Solvent vapour from a spin coater's bowl must not reach the electrics beside it. This part is the rear portion of the wall between them. Millimetres: x 0 is its face toward the electrics, y 0 the machine's front, z 0 the bench.
- Continues a 1.2 thick stainless cabinet wall from y 130 to the rear at y 326, and meets a steel frame above at z 306.
- Below, it presses on a sponge gasket at z 36.2 up to y 314; behind that it may reach z 25.
- Six cables pass in pairs through split grommets for 20 holes in 1.2 sheet, at (y 292, z 171), (228, 72) and (304, 255).
- Two rear panels meet at x -19. M4 screws hold them at x -27 and x -11, each at z 50, 160 and 268.
- M4 earth stud at (y 305, z 100); base bracket on the bowl side at y 213.
- A push on the open lid puts 16 N m on the frame above.
- 120 a year.

This wall is a vapour barrier first, so it has no openings but those that something fills: three grommets, an earth stud and six nuts. It is 304, laser cut and bent once. I chose 1.2 mm because the grommets are made for it and because the adjoining wall is as thick, so the two butt together for a tight weld.

The rear flange is 36 mm wide. Both rear panels end on it, each with its own row of screws, and the rows lie 16 mm apart. The clinch nuts are 7.9 mm across, which leaves 8 mm between the rows and 5 mm beyond the outer one. The seam between the panels is thus backed by steel over its full height.

The lower edge is cut straight at z 36.2 to press evenly on the gasket. A toe 12 mm long runs down behind the gasket's end to z 25. The free edges at the bottom and the rear are broken by 0.2 mm.

The part in CadQuery (millimetres):

```python
"""Bulkhead. Here z 0 is the foot of its toe, 25 above the bench; x and y are the machine's."""

import cadquery as cq

CLINCH = {3: (6.3, 1.5, 4.2), 4: (7.9, 2, 5.4)}  # self-clinching nuts: across, high, hole
GASKET_FITTED = 4.2
SHEET, BEND_R = 1.2, 4
SHEET_EDGE = 0.2
SKIRT_Z, DEPTH = 25, 326
CABINET_TOP = 309
RIM_T = 3
RIM_Z = CABINET_TOP - RIM_T
BULKHEAD_RETURN_W = 36
BULKHEAD_Y = 130  # the welded seam lies behind the console
GROMMET_HOLE = 20
GROMMETS = [(292, 171), (228, 72), (304, 255)]  # y and z in the bulkhead, all in reach from the rear: motor, vacuum, lid switches
BASE_Z = 27
BASE_T = 5
BASE_TOP = BASE_Z + BASE_T
BULKHEAD_TOE = 12
PANEL_SPLIT_X = -19
PANEL_SCREW_Z = (50, 160, 268)
PANEL_SCREWS = [(x, z) for x in (PANEL_SPLIT_X - 8, PANEL_SPLIT_X + 8) for z in PANEL_SCREW_Z]
EARTH_AT = (150, 100)
CABINET_EARTH_Y = 305

height = RIM_Z - SKIRT_Z

# bent sheet, with the metal inside the corner
wall = (
    cq.Workplane("XY")
    .polyline([
        (0, BULKHEAD_Y),
        (0, DEPTH),
        (-BULKHEAD_RETURN_W, DEPTH),
        (-BULKHEAD_RETURN_W, DEPTH - SHEET),
        (-SHEET, DEPTH - SHEET),
        (-SHEET, BULKHEAD_Y),
    ])
    .close()
    .extrude(height)
)
wall = wall.edges(cq.selectors.NearestToPointSelector((0, DEPTH, height / 2))).fillet(BEND_R)
wall = wall.edges(
    cq.selectors.NearestToPointSelector((-SHEET, DEPTH - SHEET, height / 2))
).fillet(BEND_R - SHEET)

# base and gasket pass under the bulkhead
wall = wall.cut(
    cq.Workplane("XY")
    .box(SHEET, DEPTH - 2 * BULKHEAD_TOE, BASE_TOP + GASKET_FITTED - SKIRT_Z, centered=False)
    .translate((-SHEET, BULKHEAD_TOE, 0))
)

# grommets and earth
wall = wall.cut(
    cq.Workplane("YZ")
    .pushPoints([(y, z - SKIRT_Z) for y, z in GROMMETS])
    .circle(GROMMET_HOLE / 2)
    .extrude(-SHEET)
)
wall = wall.cut(
    cq.Workplane("YZ")
    .center(CABINET_EARTH_Y, EARTH_AT[1] - SKIRT_Z)
    .circle(4 / 2)
    .extrude(-SHEET)
)

# clinch nuts for the rear panels
wall = wall.cut(
    cq.Workplane("XZ", origin=(0, DEPTH, 0))
    .pushPoints([(x, z - SKIRT_Z) for x, z in PANEL_SCREWS])
    .circle(CLINCH[4][2] / 2)
    .extrude(SHEET)
)

# skirt and rear flange
wall = (
    wall.faces("<Z")
    .edges()
    .filter(lambda e: e.Length() > SHEET + 1e-3)
    .add(wall.faces("<X").edges("|Z"))
    .chamfer(SHEET_EDGE)
)

result = wall
```
